- Job: hold the lower end of a vacuum blower in its plastic pod, and keep its vibration out of the housing.
- Blower: 850 g, 30,000 rpm; its motor can is 62 mm across with a flat end.
- Pod: a round cup, 69.2 mm across inside at its floor and 0.4 mm wider 16 mm up. The can's end stands 5 mm above that floor, on the same axis.
- A 4 mm mains lead leaves the can's end about 26 mm off the axis, and passes down through the pod's floor.
- The pod is full of warm exhaust air, which leaves above the cup.
- The blower is lowered in from above by hand.
- Needed: 60,000 a year.

At 30,000 rpm the imbalance comes at 500 Hz, so the can must touch only rubber, below and at its sides. EPDM stands the warm air, and a cup of this shape is pressed in a simple two-part mould.

The floor is 5 mm thick only in a foot 42 mm across. Outside that it is 2.5 mm and stands clear of the pod, so it can flex between foot and wall. The foot's 1,180 mm² spread the blower's weight of 8.3 N to 7 kPa.

The side wall is 1.5 mm thick and reaches 16 mm up. Inside its bore of 66 mm stand six upright ribs, 3 mm wide, with their tips on 61.2 mm. The 62 mm can and the pod squeeze them by about 0.3 mm, so the can is centred without play. Their tops slope back to 63 mm and lead the can in. A 7 mm hole beside the foot passes the lead, and a 16 mm hole opens the middle.

A plain wall without ribs, 4.3 mm thick, is too tight and too stiff. Can and pod squeeze it by 14%, to about 3.7 mm: in EPDM of 50 Shore A (2.5 MPa) that is at least 0.47 MPa on 2,140 mm², or 1,000 N, and at a friction of 0.5 the blower needs a push of 500 N, which is no job for a hand. Such a wall also holds the can's end, with about half the blower's mass, at a natural frequency of some 300 to 450 Hz, too near 500 Hz to keep the vibration out.

The ribs are 2.4 mm high, and 0.3 mm of squeeze puts about 0.6 MPa on their 160 mm², or 96 N, so the push is about 50 N. Ribs and foot together hold the can's end sideways with some 370 N/mm, which puts its natural frequency at about 150 Hz, less than a third of 500 Hz.

The part in build123d (millimetres):

```python
"""Blower mount, built in its place in the dock: its axis stands at BLOWER, and the pod's floor, on which the foot rests, is at z = 157."""

import math
from functools import cache
from build123d import *

BLOWER = (14, 222)


def polar(r, angle, about=(0, 0)):
    return about[0] + r * math.cos(math.radians(angle)), about[1] + r * math.sin(math.radians(angle))


def corners(points):
    """A polygon, anticlockwise; a third number rounds that corner."""
    def outline(grow=0):
        at, runs = [Vector(*p[:2]) for p in points], []
        for k, p in enumerate(points):
            a, b = (at[k] - at[k - 1]).normalized(), (at[(k + 1) % len(at)] - at[k]).normalized()
            turn = math.atan2(a.cross(b).Z, a.dot(b))
            tip = at[k] + Vector(a.Y + b.Y, -a.X - b.X) * (grow / (1 + a.dot(b)))
            r = max(p[2] + math.copysign(1, turn) * grow, 0.3) if len(p) > 2 and p[2] else 0
            leg = r * math.tan(abs(turn) / 2)
            runs.append((tip - a * leg, tip + (b - a).normalized() * r * (1 / math.cos(turn / 2) - 1), tip + b * leg) if r else (tip,))
        edges = []
        for run, following in zip(runs, runs[1:] + runs[:1]):
            edges += [Edge.make_three_point_arc(*run)] if len(run) > 1 else []
            edges.append(Edge.make_line(run[-1], following[0]))
        return Wire(edges)
    return outline


def rod(at, d, z0, z1):
    return Solid.make_cylinder(d / 2, abs(z1 - z0), Plane((*at, min(z0, z1))))


def turned(profile, at=(0, 0), start=0, end=360):
    """A profile of (r, z) revolved about an upright axis."""
    return Pos(*at) * Rot(0, 0, start) * Solid.revolve(Face(Plane.XZ * corners(profile)()), end - start, Axis.Z)


def join(*shapes):
    add(list(shapes))


def cut(*shapes):
    add(list(shapes), mode=Mode.SUBTRACT)


POD_BOTTOM = 155


@cache
def make_blower_mount():
    z = POD_BOTTOM + 2
    with BuildPart() as mount:
        join(turned([(8, z), (21, z), (21, z + 2.5), (34.5, z + 2.5), (34.7, z + 16), (33.2, z + 16), (33, z + 5), (8, z + 5)], BLOWER))
        # six ribs, 3 wide, centre the can; their tops slope back to lead it in
        rib = [(30.6, z + 4), (34, z + 4), (34, z + 16), (31.5, z + 16), (30.6, z + 13)]
        join(*(turned(rib, BLOWER, a - 2.8, a + 2.8) for a in range(30, 360, 60)))
        cut(rod(polar(26, 0, BLOWER), 7, 150, 165))
    return mount.part


result = make_blower_mount()
```
